Eight of these per drone, 800,000 a year: the pivot on which a folding rotor blade swings. It must hold the blade to the motor yet never clamp it.

Take the motor's top face as datum. The motor has a through hole tapped M2 x 0.4, 2.8 long, whose first 0.4 is opened to 2.1. The windings lie 0.3 below it. The blade's hub stands on that face with a hole of 2.8. It is 3.8 thick under a recess of 4.7 diameter, and 5.2 high in all.

At 8,500 rpm the blade pulls sideways with about 15 N, centred 1.9 above the face. Owners change blades themselves with a small cross-head screwdriver. The drone flies over damp grass, and nothing should project above the hub.

Tightening has to stop on the motor and not on the blade, so this is a shoulder screw. At 800,000 a year it is cold headed from steel C10C, with a rolled thread and nickel plating against damp.

The shoulder is 4.1 mm long and bears on the motor's face. The hub under the head is 3.8 mm, so 0.3 mm of play remains however hard an owner turns. At 2.6 mm the shoulder has 0.1 mm of room on each side in the hub.

The head, 4.4 mm across and 1.1 mm high, sinks into the recess and ends level with the hub. Its cross recess is 0.9 mm deep.

The M2 thread is 2.7 mm long, so its end stays inside the hole, clear of the windings. If the seat ever loosened, the lever down to the first engaged thread would be 1.9 + 0.4 = 2.3 mm, and 15 N x 2.3 mm on the thread's 1.5 mm core would give about 104 MPa, which the steel bears.

Vibration and the swinging blade can unscrew a bare thread, and a blade that comes off at 8,500 rpm can hurt someone. So the thread gets a dry nylon patch after plating, from 0.8 to 2.2 mm below the shoulder, which grips in the tapped hole and still lets an owner undo the screw. The last 0.5 mm of thread stays bare, so that the screw starts easily. The patch grips less each time it is undone, so every spare blade is packed with a new screw.

The model, in OpenSCAD:

```openscad
// Blade screw.

$fn = 96;

PIVOT_D = 2.6;
PIVOT_L = 4.1;
PIVOT_HEAD_D = 4.4;
PIVOT_HEAD_H = 1.1;
PIVOT_M = 2.0;
PIVOT_THREAD_L = 2.7;  // with a dry nylon patch from 0.8 to 2.2 below the shoulder, which is not drawn
CROSS_L = 2.0;
CROSS_W = 0.5;
CROSS_DEPTH = 0.9;

eps = 0.01;

module cross_recess(length = CROSS_L, width = CROSS_W) {
    square([length, width], center = true);
    square([width, length], center = true);
}

top = PIVOT_L + PIVOT_HEAD_H;
head = PIVOT_HEAD_D / 2;

difference() {
    rotate_extrude()
        polygon([
            [0, -PIVOT_THREAD_L],
            [PIVOT_M / 2 - 0.2, -PIVOT_THREAD_L],
            [PIVOT_M / 2, -PIVOT_THREAD_L + 0.2],
            [PIVOT_M / 2, 0],
            [PIVOT_D / 2, 0],
            [PIVOT_D / 2, PIVOT_L],
            [head, PIVOT_L],
            [head, top - 0.25],
            [head - 0.25, top],
            [0, top]
        ]);

    translate([0, 0, top - CROSS_DEPTH])
        linear_extrude(CROSS_DEPTH + eps)
            cross_recess();
}
```
